In an arm prosthesis that lets its wearer feel warmth, this piece carries heat between a Peltier element and the skin of the shoulder. The element is 24 x 24 mm and lies flat on top. Below is the socket's outer face, with a 12.3 mm hole through it. On the hole's axis the skin lies 13.5 mm under that face, and it slopes by 28°. A thermostat, 3.5 mm in diameter and 12 mm long, must sense the piece's temperature close to the element and cut out at 43 °C, with its leads free at the side. Heat flow is up to 2 W. Yearly need: 20.

Skin temperature should follow the element closely, so the piece needs a short, thick path in a good conductor. I choose aluminium 6061. A 12 mm stem fills the socket's hole with 0.15 mm to spare all round. Over 13.5 mm, 2 W costs 2 × 0.0135 / (167 × 0.000113) = 1.4 K.

The head is 24 mm across and 6 mm thick. Being round, it leaves the element's corners uncovered, but the whole piece can be turned from bar. It also rests on the socket's face and sets the depth.

The tip is then faced at 28° on an angle plate, so that it lies flat on the skin and does not stand on one side of its rim. Left sharp, that rim would have only 62° of metal at its lowest point, and could cut into the skin. So I round it to a radius of 0.5 mm all round, and it is polished. A 3.6 mm hole runs 9 mm into the side of the head at mid-height. The thermostat sits there just under the element, with 3 mm left outside for its leads.

CAD program (build123d, mm):

```python
"""Thermode."""

import math
from collections import namedtuple
from build123d import *

PITCH = {2: 0.4, 2.5: 0.45, 3: 0.5, 4: 0.7, 5: 0.8, 6: 1, 8: 1.25}
LEAD = 0.4
REAMED_LEAD = 0.3
Drilling = namedtuple("Drilling", "kind d at along depth blind sink bore", defaults=(False, 0, None))


def polar(r, angle, centre=(0, 0)):
    return centre[0] + r * math.cos(math.radians(angle)), centre[1] + r * math.sin(math.radians(angle))


THERMODE_D = 12
THERMODE_LENGTH = 17
THERMODE_HEAD = 6
THERMODE_TIP = 13.5
THERMODE_SLOPE = 28
THERMODE_ROUND = 0.5  # the tip's rim presses on skin, and is polished
THERMOSTAT_D = 3.5
THERMOSTAT_SEATED = 9
THERMOSTAT_ANGLE = -25
PELTIER = 24
THERMODE = [(0, -THERMODE_LENGTH), (THERMODE_D, -THERMODE_LENGTH), (THERMODE_D, 0), (PELTIER, 0, LEAD), (PELTIER, THERMODE_HEAD), (0, THERMODE_HEAD)]
THERMOSTAT_HOLE = Drilling("drill", THERMOSTAT_D + 0.1, (*polar(PELTIER / 2, THERMOSTAT_ANGLE), THERMODE_HEAD / 2), (*polar(-1, THERMOSTAT_ANGLE), 0), THERMOSTAT_SEATED, blind=True)


def chamfered(profile):
    """The corners (diameter, z) of a turned profile; a third number chamfers that corner."""
    corners = []
    for before, here, after in zip(profile[-1:] + profile[:-1], profile, profile[1:] + profile[:1]):
        spot = Vector(here[0] / 2, here[1])
        ways = [(Vector(p[0] / 2, p[1]) - spot).normalized() * here[2] for p in (before, after)] if len(here) > 2 else [Vector()]
        corners += [(2 * (spot + way).X, (spot + way).Y) for way in ways]
    return corners


def half_section(profile):
    return Face(Wire.make_polygon([(d / 2, 0, z) for d, z in chamfered(profile)]))


def pilot_depth(hole):
    """How deep the drill goes at its full size."""
    return hole.depth + (2.5 * PITCH[hole.d] if hole.kind == "tap" else 0.5 if hole.kind == "ream" else 0) * hole.blind


def pilot_d(hole):
    return round(hole.d - PITCH[hole.d], 2) if hole.kind == "tap" else (round(hole.d - 0.2, 1) if hole.d < 13 else hole.d - 0.25) if hole.kind == "ream" else hole.d


def sink_d(hole):
    """The countersink, or the lead-in of a reamed hole."""
    return hole.sink or round(hole.d + 2 * REAMED_LEAD, 1) * (hole.kind == "ream")


def drill(holes):
    """Cuts holes into the piece that is being built."""
    for hole in holes:
        top = hole.bore[0] if hole.bore else sink_d(hole) or hole.d
        profile = [(0, 0), (top, 0), *([(top, -hole.bore[1]), (hole.d, -hole.bore[1])] if hole.bore else [(hole.d, (hole.d - top) / 2)] if sink_d(hole) else []), (hole.d, -hole.depth)]
        if hole.blind and hole.kind != "drill":
            profile += [(pilot_d(hole), -hole.depth), (pilot_d(hole), -pilot_depth(hole))]
        profile.append((0, -pilot_depth(hole) - 0.3 * pilot_d(hole) * hole.blind))
        add(Solid.revolve(half_section(profile), 360, Axis.Z).moved(Location(Plane(hole.at, z_dir=-Vector(hole.along)))), mode=Mode.SUBTRACT)


with BuildPart() as thermode:
    revolve(half_section(THERMODE), Axis.Z)
    split(bisect_by=Plane(Pos(0, 0, -THERMODE_TIP) * Rot(X=THERMODE_SLOPE)))
    fillet(thermode.faces().sort_by(Axis.Z)[0].edges(), THERMODE_ROUND)
    drill([THERMOSTAT_HOLE])

result = thermode.part
```
